- Main body of a bench mini centrifuge. It must keep a 2 mL spill off the motor.
- Origin: rotor axis at bench level; x right, y back, z up; mm.
- Lid: 3 mm hinge pin at y 72.5, z 43; knuckles 12 wide at x ±19.3; the right one has a 9 mm spring on its inner side and an O-ring in a 1.25 mm gap on its outer side. Lip radius 71.9–74, edge z 35.5 in front, rising 17° rearward.
- Spinning skirt: inside radius 26.7, down to z 63.5. Tubes: radius 43, down to z 66.
- Soft motor mounts at (±31, ±13): 17 wide, top z 53, travel 1.5; motor bracket's crown within radius 19.7.
- Latch: button 28×7, z 20, stroke 3; noses x ±20, z 39; guides (±23.5, −53); spring's rear end y −27, z 40.55.
- Lid lifter: 2.4 pin at (35.5, −63.6), over a hollow post of the base that drains to the bench; its 3 mm arm reaches back to the lid switch.
- Fixing points: base (±50, ±29, 47), board (±50.5, −51, 25).
- Rear face y 76, z 23: switch 19.2×13 at x 12; socket 12, flats 11, at x −15.
- Front lamp: z 38.7.
- Loose tube: 0.7 J. Damp cloth. 30,000 yearly.

Spills shape the top. The deck is dished, with a collar 3.5 mm high round the motor's opening, ending inside the spinning skirt. Up to the collar's top the dish holds π × (41.5² − 23.3²) × 3.5 = 13 mL, so 2 mL pooled there can't rise over the collar.

The lid's lip enters a trough whose floor lies 0.8 mm below it and falls 17° to the front. It drains through the lamp's square window. A 1.5 mm kerb keeps that liquid from the slots for the latch and lamp. The lifter's 2.8 mm hole in the trough's floor has no kerb, so some liquid drips past the 2.4 mm pin; the base's hollow post below takes it to the bench.

At 30,000 a year I mould these mounting points in one ABS piece, with main walls of 2.2 mm and 1° draft on the ribs. Slides form the front openings, rear cut-outs and hinge bores. The mount bosses are cored, which keeps their walls near 2 mm. Ribs above each mount end 1.5 mm over it and stop its upward travel.

Four lugs with 2.97 mm bores grip the hinge pin. Flats in the socket's hole keep it from turning.

CAD program (build123d, mm):

```python
"""Housing."""

import math
from functools import cache
from build123d import *

WALL, DRAFT, PLAY = 2.2, 1, 0.3
SKIRT_Z = 6
SKIRT = (80, SKIRT_Z), (78.6, 30), (75.5, 54)
HINGE_Y, HINGE_Z, LUG_R = 72.5, 43, 3.5
RIM = (-78, 46.8), (0, 52.8), (HINGE_Y, HINGE_Z + LUG_R)
DECK_Z, DISH_Z, DISH_R, DISH_FLOOR_R = 65, 60.5, 44.5, 41.5  # the dish clears 2 mL tubes
DECK_SIDE = (57.5, DECK_Z), (69.8, 56), (70.8, 28)
DECK_BLENDS, DISH_BLENDS = (14, 5), (2, 3)
COLLAR_R, COLLAR_Z, COLLAR_WALL = 23.3, 64, 1.5  # keeps spills off the motor
DECK_BACK, BACK_W = 66.5, 60
BACK_Y = HINGE_Y + LUG_R
TROUGH_R, TROUGH_GAP = 74.4, 0.8  # takes the lid's lip and drains out through the square window
KERB_R, KERB_T, KERB_H, KERB_W = 71.5, 1, 1.5, 56  # dams the three slots off from the trough
BUTTON_W, BUTTON_H, BUTTON_Z = 28, 7, 20
WINDOW_W, WINDOW_Z = 6, 37.5
EYE_X, EYE_Z, EYE_R, WINDOW_TILT = 20, 39, 5, 9
SLOT_TOP = 46
ROCKER_X, SOCKET_X, PANEL_Z = 12, -15, 23
BOSS_D = 6.6
PILOT = 2.5
BIG_BOSS_D, BIG_PILOT, RIB_T = 7, 2.9, 2  # for 3.5 tapping screws
CASE_SCREWS, CASE_SCREW_Z = [(x, y) for x in (-50, 50) for y in (-29, 29)], 47
LIP_OUT = 74
LIP_Z = 35.5
LIP_SLOPE = 17
KNUCKLE_X = 19.3
KNUCKLE_W = 12
PIN_D = 3
PIN_TIGHT = 0.03
RING_GAP = 1.25
HINGE_SPRING_L = 9
POCKET_Z, LUG_W, KNUCKLE_IN, KNUCKLE_OUT = HINGE_Z - LUG_R - 0.7, 4.5, KNUCKLE_X - KNUCKLE_W / 2, KNUCKLE_X + KNUCKLE_W / 2
HINGE_SPRING_X = KNUCKLE_IN - HINGE_SPRING_L
POCKETS = (-KNUCKLE_OUT - 0.5, 0.5 - KNUCKLE_IN), (0.5 - KNUCKLE_IN + LUG_W, HINGE_SPRING_X - LUG_W), (HINGE_SPRING_X, KNUCKLE_OUT + RING_GAP)
LIFTER_X = 35.5
LIFTER_Y = -63.6
LIFT = 5
LIFTER_HOLE = 2.8
FLANGE_D = 4.8
ARM_W = 3
ARM_STEP = 7
LATCH_T = 2.7
LATCH_Z = EYE_Z + 0.2
RAIL_W = 9.4
TONGUE_Z = 26
GUIDE_X = 23.5
GUIDE_Y = -53
BAR_Y = -43
PEG_W = 2.7
SPRING_L = 16
WASHER_D = 9
SPRING_Z = LATCH_Z + LATCH_T / 2
GUIDE_L = LATCH_T + PLAY
GUIDES, GUIDE_Z = [(-GUIDE_X, GUIDE_Y), (GUIDE_X, GUIDE_Y)], LATCH_Z - PLAY / 2
MOTOR_Z = 70
SHEET = 1.5
HAT_DROP = 20
MOUNT_X = 31
MOUNT_Y = 13
MOUNT_D = 17
MOUNT_HUB = 8.6
MOUNT_LIP = 1.5
MOUNT_DROP = 7
MOUNT_WEB = 0.9
MOUNT_ROOM = 1.5
MOUNTS = [(x, y) for x in (-MOUNT_X, MOUNT_X) for y in (-MOUNT_Y, MOUNT_Y)]
MOUNT_Z = MOTOR_Z - HAT_DROP + SHEET / 2
KEEPER_Z = MOUNT_Z - MOUNT_DROP - MOUNT_ROOM
BOARD_Z = 23.4
BOARD_T = 1.6
BOARD_SCREWS = [(-50.5, -51), (50.5, -51)]
BOARD_POST, BOARD_POST_W = (27.8, -29), 6  # housing and base trap the board between them beside the lid switch
ROCKER_CUT = (19.2, 13)
SOCKET_D = 12
SOCKET_FLATS = 11
UP = Align.CENTER, Align.CENTER, Align.MIN
FAR = 100  # past everything
BACK = Pos(0, BACK_Y, HINGE_Z) * Rot(DRAFT - 90, 0, 0) * Pos(0, HINGE_Z - PANEL_Z)  # z points out of the back panel
LIFTER_TIP = LIP_Z + (LIFTER_Y + LIP_OUT) * math.tan(math.radians(LIP_SLOPE)) + LIFT
LIFTER_Z = LIFTER_TIP - LIFT - TROUGH_GAP - WALL - FLANGE_D / 2 * math.tan(math.radians(LIP_SLOPE))  # its flange meets the trough's floor


def tan(degrees):
    return math.tan(math.radians(degrees))


def turned(*points, blends=None):
    """A profile turned about z; blends gives the radius at some of its corners."""
    with BuildPart() as body:
        with BuildSketch(Plane.XZ) as profile:
            Polygon(*points, align=None)
            for corner, radius in (blends or {}).items():
                fillet(profile.vertices().sort_by_distance((*corner, 0))[0], radius)
        revolve(axis=Axis.Z)
    return body.part


def across(width, *points):
    """A side view, extruded along x."""
    with BuildPart() as body:
        with BuildSketch(Plane.YZ):
            Polygon(*points, align=None)
        extrude(amount=width / 2, both=True)
    return body.part


def block(x, y, z, width, depth, height):
    """A drafted block that stands on z, or hangs from it if its height is negative."""
    with BuildPart() as body:
        with BuildSketch(Plane.XY.offset(z)):
            with Locations((x, y)):
                Rectangle(width, depth)
        extrude(amount=abs(height), dir=(0, 0, math.copysign(1, height)), taper=DRAFT)
    return body.part


def rod(d, z0, z1, draft=0.5):
    """A round boss or core pin, d across at z0 and wider toward z1."""
    return turned((0, z0), (d / 2, z0), (d / 2 + abs(z1 - z0) * tan(draft), z1), (0, z1))


def under_rim(drop=0, lift=0):
    """All that lies under the rim, which is highest at the sides; lift raises its back end."""
    with BuildPart() as body:
        with BuildSketch(Plane.YZ):
            with BuildLine():
                rim = ThreePointArc(*[(y, z - drop + lift * k / 2) for k, (y, z) in enumerate(RIM)])
                Polyline(rim @ 1, (FAR, (rim @ 1).Y), (FAR, -FAR), (-FAR, -FAR), (-FAR, (rim @ 0).Y), rim @ 0)
            make_face()
        extrude(amount=FAR, both=True)
    return body.part


def over_lip(drop=0):
    """All that lies over the sloping edge of the lid's lip."""
    return across(2 * FAR, *[(y, LIP_Z - drop + (y + LIP_OUT) * tan(LIP_SLOPE)) for y in (-FAR, FAR)], (-FAR, FAR))


def behind(y):
    """All that lies behind a drafted flat, which passes y at the height of the hinge."""
    return across(2 * FAR, *[(y - h * tan(DRAFT), HINGE_Z + h) for h in (-FAR, FAR)], (FAR, HINGE_Z + FAR), (FAR, HINGE_Z - FAR))


@cache
def housing_form(t=0):
    """The housing's outer form, or the room inside a wall of thickness t."""
    top, edge, foot = DECK_SIDE
    top, edge, foot = (top[0] - t / 3, top[1] - t), (edge[0] - t, edge[1] - t / 2), (foot[0] - t, foot[1])
    dish = (DISH_FLOOR_R + t / 3, DISH_Z - t), (DISH_R + t / 3, DECK_Z - t)
    collar = COLLAR_R - (COLLAR_WALL if t else 0)
    with BuildPart() as deck:
        add(turned((0, COLLAR_Z + t), (collar, COLLAR_Z + t), (collar + 0.2, DISH_Z - t), *dish, top, edge, foot, (0, foot[1]),
                   blends={top: DECK_BLENDS[0] - t, edge: DECK_BLENDS[1] - t, dish[0]: DISH_BLENDS[0] + t, dish[1]: DISH_BLENDS[1] - t}))
        add(behind(DECK_BACK - t), mode=Mode.SUBTRACT)
    with BuildPart() as trough:
        add(rod(2 * (TROUGH_R + 2 * t), LIP_Z - 5, DECK_Z, DRAFT))
        add(over_lip(TROUGH_GAP + t), mode=Mode.INTERSECT)
        with BuildPart(mode=Mode.SUBTRACT):  # leaves the kerb
            add(rod(2 * (KERB_R - t), SLOT_TOP, SKIRT_Z, DRAFT))
            add(block(0, -KERB_R, TONGUE_Z, KERB_W, 20, 20), mode=Mode.INTERSECT)
            add(over_lip(TROUGH_GAP - KERB_H + t), mode=Mode.SUBTRACT)
    with BuildPart() as form:
        with BuildSketch(Plane.XZ):
            with BuildLine():
                side = ThreePointArc(*[(r - t, z) for r, z in SKIRT])
                Polyline(side @ 1, (0, SKIRT[-1][1]), (0, SKIRT_Z), side @ 0)
            make_face()
        revolve(axis=Axis.Z)
        add(block(0, BACK_Y, SKIRT_Z, BACK_W + 2 * (HINGE_Z - SKIRT_Z) * tan(DRAFT) - 2 * t, 30, DECK_Z))  # back panel
        add(behind(BACK_Y - t), mode=Mode.SUBTRACT)
        add(under_rim(t), mode=Mode.INTERSECT)
        add(trough.part, mode=Mode.SUBTRACT)
        add(deck.part)
        if t:
            add(block(0, DECK_BACK - t + 10, POCKET_Z - t + 20, BACK_W - t - 1, 20.3, -20), mode=Mode.SUBTRACT)  # floor under the hinge
        else:
            fillet(form.edges().filter_by(Axis.X).sort_by_distance((0, BACK_Y, HINGE_Z + LUG_R))[0], LUG_R - 0.1)
            for left, right in POCKETS:
                with BuildPart(mode=Mode.SUBTRACT):  # leaves four lugs
                    add(block((left + right) / 2, HINGE_Y, POCKET_Z + 10, right - left + 0.2, 20, -10))
                    add(behind(DECK_BACK), mode=Mode.INTERSECT)
    return form.part


def arch(width, z0, z1):
    """A front view with a round top and drafted sides."""
    with BuildSketch() as outline:
        with BuildLine():
            spring, flare = z1 - width / 2, (z1 - width / 2 - z0) * tan(DRAFT)
            crown = ThreePointArc((-width / 2, spring), (0, z1 - 0.1), (width / 2, spring))
            Polyline(crown @ 1, (width / 2 + flare, z0), (-width / 2 - flare, z0), crown @ 0)
        make_face()
    return outline.sketch


def front_openings():
    """The button's slot and the three windows."""
    with BuildPart() as openings:
        with BuildSketch(Plane.XZ.offset(TROUGH_R - 0.6)):
            with Locations((0, BUTTON_Z)):
                RectangleRounded(BUTTON_W + 2 * PLAY, BUTTON_H + 2 * PLAY, 1)
            with Locations((0, WINDOW_Z)):
                Rectangle(WINDOW_W, WINDOW_W)
        extrude(amount=FAR / 2, taper=-DRAFT)
        with BuildPart():
            with BuildSketch(Plane.XZ.offset(DECK_BACK)):
                with Locations(*[Location((side * EYE_X, EYE_Z - 0.2), side * WINDOW_TILT) for side in (-1, 1)]):
                    add(half_round(EYE_R - 0.2))
            extrude(amount=FAR / 2, taper=-DRAFT)
            add(rod(2 * TROUGH_R - 1, SKIRT_Z, DECK_Z, 0), mode=Mode.SUBTRACT)
    return openings.part


def half_round(radius):
    with BuildSketch() as outline:
        Circle(radius)
        split(bisect_by=Plane.ZX)
    return outline.sketch


def back_openings():
    """Cut-outs for the rocker switch and the DC socket"""
    with BuildPart() as openings:
        with BuildSketch(Plane(BACK).offset(-WALL - 1)):
            with Locations((SOCKET_X, 0)):
                Circle(SOCKET_D / 2 + 0.1)
                Rectangle(2 * SOCKET_D, SOCKET_FLATS + 0.2, mode=Mode.INTERSECT)
            with Locations((ROCKER_X, 0)):
                Rectangle(ROCKER_CUT[0] + 0.2, ROCKER_CUT[1])
        extrude(amount=FAR / 2, dir=(0, 1, 0))
    return openings.part


def pin_bore(d):
    return Pos(0, HINGE_Y, HINGE_Z) * Rot(0, 90, 0) * Solid.make_cylinder(d / 2, 2 * FAR, Plane.XY.offset(-FAR))


def ribs(span, end, root):
    """A cross of ribs that grows from root; their ends make a shoulder."""
    with BuildPart() as cross:
        with PolarLocations(0, 2, 45, 180):
            add(block(0, 0, root, span + 2 * abs(root - end) * tan(DRAFT), RIB_T, end - root))
    return cross.part


@cache
def make_housing():
    guide_top, dish = GUIDE_Z + GUIDE_L, DISH_Z - WALL / 2
    bosses = [(CASE_SCREWS, BOSS_D, PILOT, CASE_SCREW_Z), (GUIDES, BOSS_D, PILOT, guide_top),
              (MOUNTS, BIG_BOSS_D, BIG_PILOT, KEEPER_Z), (BOARD_SCREWS, BIG_BOSS_D, BIG_PILOT, BOARD_Z + BOARD_T)]
    with BuildPart() as inside:
        with Locations(*GUIDES):
            add(ribs(WASHER_D + 2, guide_top, DECK_Z))
        with Locations(*MOUNTS):  # the narrow ribs hold the isolator's hub, the wide ones are its upper stop
            add(ribs(MOUNT_HUB, MOUNT_Z - MOUNT_DROP + MOUNT_WEB, dish))
            add(ribs(MOUNT_D, MOUNT_Z + SHEET / 2 + MOUNT_LIP + MOUNT_ROOM, dish))
        with Locations(BOARD_POST):
            add(ribs(BOARD_POST_W, BOARD_Z + BOARD_T, dish))
        for places, d, pilot, end in bosses:
            with Locations(*places):
                add(rod(d, end, DECK_Z))
                add(rod(pilot, end, DECK_Z, -0.5), mode=Mode.SUBTRACT)
        fork_y, fork_z = LIFTER_Y + ARM_STEP - 1, LIFTER_Z + 0.5  # keeps the lifter's arm over the switch
        add(block(LIFTER_X, fork_y, DECK_Z, ARM_W + 5.5, 8, fork_z - DECK_Z))
        add(block(LIFTER_X, fork_y, fork_z - 1, ARM_W + 1, 10, DECK_Z), mode=Mode.SUBTRACT)
        add(block(0, BAR_Y + SPRING_L + 1, DISH_Z, 14, 2.8, SPRING_Z - 4 - DISH_Z))  # backs the latch spring
        add(block(0, BAR_Y + SPRING_L, SPRING_Z - 5, PEG_W + 3 * PLAY, 10, 5 + GUIDE_L / 2), mode=Mode.SUBTRACT)
        add(housing_form(), mode=Mode.INTERSECT)
    with BuildPart() as slots:  # for the latch's noses and the lamp
        with BuildSketch(Plane.XZ.offset(60)):
            with Locations((-EYE_X, 0), (EYE_X, 0)):
                add(arch(RAIL_W + 1, TONGUE_Z, SLOT_TOP))
        extrude(amount=15)
        add(block(0, -KERB_R, TONGUE_Z, WINDOW_W + 1, 10, SLOT_TOP - TONGUE_Z))
        add(rod(2 * (KERB_R - KERB_T), SLOT_TOP + 1, SKIRT_Z, DRAFT), mode=Mode.INTERSECT)
    with BuildPart() as housing:
        add(housing_form())
        add(housing_form(WALL), mode=Mode.SUBTRACT)
        add(inside.part)
        for opening in (slots.part, front_openings(), back_openings(), pin_bore(PIN_D - PIN_TIGHT)):
            add(opening, mode=Mode.SUBTRACT)
        with Locations((LIFTER_X, LIFTER_Y, LIFTER_Z)):
            Cylinder(LIFTER_HOLE / 2, LIFTER_TIP - LIFTER_Z, align=UP, mode=Mode.SUBTRACT)
    return housing.part


result = make_housing()
```
